Between a worm gear's greased chamber and its dry coupling sits a part that holds the thrust bearing and carries the shaft seal. z = 0 is the housing's face on the coupling side, positive toward the coupling.

- Housing bore 32 mm, from z = 0 down to the bearing and beyond. The bearing's outer ring, 32 mm outside, faces you at z = -5.5.
- A flat steel horseshoe, 28.2 mm across inside and open over about a third of the way round, is screwed down over the housing's face. It pulls with up to 4.5 kN and must always clamp the bearing, whatever the tolerances.
- A shim and circlip, 21.5 mm across, turn with the shaft from z = -5.5 to -4.
- Lip seal 12 × 22 × 7; O-ring 29 × 1.5 to the bore.
- The coupling starts at z = 8.
- Worm thrust 640 N at peak, reversing.
- 20,000 a year.

Clamping comes first. The shoulder under the plate stands 0.2 mm above the housing's face, so the plate lands on this part before it can touch the housing. The force runs down the rim to the bearing's outer ring. The thinnest section is beside the O-ring's groove, between 26 and 29.6 mm: the plate loads about two thirds of its 157 mm², so 4,500 N makes 43 MPa, which die-cast A380 bears.

The groove lies deep and leaves a 2.4 mm land under the plate. Its 29.6 mm root squeezes the 1.5 mm cord by a fifth.

Inside, a 26 mm recess, 3 mm deep, clears shim and circlip. Then come the seal's 22 mm seat and a lip with a 16 mm hole for the shaft. A 27.5 mm boss fits inside the plate's opening and ends at z = 7, 1 mm short of the coupling. Pilot and seal seat are turned in one chucking, so the seal runs true to the bore.

The model, in CadQuery:

```python
"""Bearing retainer. It carries the worm's seal, and passes the clamp plate's force on to the thrust bearing's outer ring."""

import cadquery as cq

STOCK = 0.4  # on cast faces that are machined
LEAD_IN = 0.5
PILOT_PLAY = 0.04  # comes off each spigot
B6002 = (15, 32, 9, 20.4)
WORM_SEAL = (12, 22, 7)
RETAINER_X, WORM_BEARING_X = -54.5, -69  # the clamp plate's seat and the bearing's shoulder
RETAINER_O_RING = (29, 1.5, 29.6, 2, 3.2)
RETAINER_BOSS_D, RETAINER_L, RETAINER_RECESS_D, RETAINER_LIP_D = 27.5, 7, 26, 16
RETAINER_PILOT = RETAINER_X - WORM_BEARING_X - B6002[2]  # it bears on the outer ring
RETAINER_NIP = 0.2  # its shoulder stands this far over the seat, more than the tolerances take: the plate always clamps the ring
RECESS_Z = 3 - RETAINER_PILOT  # room for shim and circlip; the seal's seat begins here
SEAL_FLOOR_Z = RECESS_Z + LEAD_IN + WORM_SEAL[2]


def turned(*corners):
    """Half a section (radius, z), revolved about Z."""
    return cq.Workplane("XZ").polyline(corners).close().revolve(360, (0, 0, 0), (0, 1, 0))


def o_ring_groove(o_ring, r):
    """The groove's corners in a spigot of radius r, from the seat outward."""
    root, width, middle = o_ring[2:]
    return [(r, width / 2 - middle), (root / 2, width / 2 - middle), (root / 2, -width / 2 - middle), (r, -width / 2 - middle)]


def bearing_retainer_casting():
    """The casting's outside. z = 0 is level with the clamp plate's seat in the housing"""
    pilot, shoulder = -RETAINER_PILOT - STOCK, RETAINER_NIP + STOCK
    return turned(
        (0, pilot), (B6002[1] / 2 + 0.25, pilot), (B6002[1] / 2 + 0.45, shoulder),
        (RETAINER_BOSS_D / 2 + 0.4, shoulder), (RETAINER_BOSS_D / 2 + 0.2, RETAINER_L), (0, RETAINER_L),
    ).edges(">Z").fillet(1)


r, boss = (B6002[1] - PILOT_PLAY) / 2, RETAINER_BOSS_D / 2
recess, seal, lip = RETAINER_RECESS_D / 2, WORM_SEAL[1] / 2, RETAINER_LIP_D / 2

machined = turned(
    (lip, RETAINER_L), (boss - LEAD_IN, RETAINER_L), (boss, RETAINER_L - LEAD_IN), (boss, RETAINER_NIP), (r, RETAINER_NIP),
    *o_ring_groove(RETAINER_O_RING, r),
    (r, 0.3 - RETAINER_PILOT), (r - 0.3, -RETAINER_PILOT),
    (recess + LEAD_IN, -RETAINER_PILOT), (recess, LEAD_IN - RETAINER_PILOT), (recess, RECESS_Z),
    (seal + LEAD_IN, RECESS_Z), (seal, RECESS_Z + LEAD_IN), (seal, SEAL_FLOOR_Z), (lip, SEAL_FLOOR_Z),
)

# the boss keeps a trace of the casting's rounded rim
result = bearing_retainer_casting().intersect(machined)
```
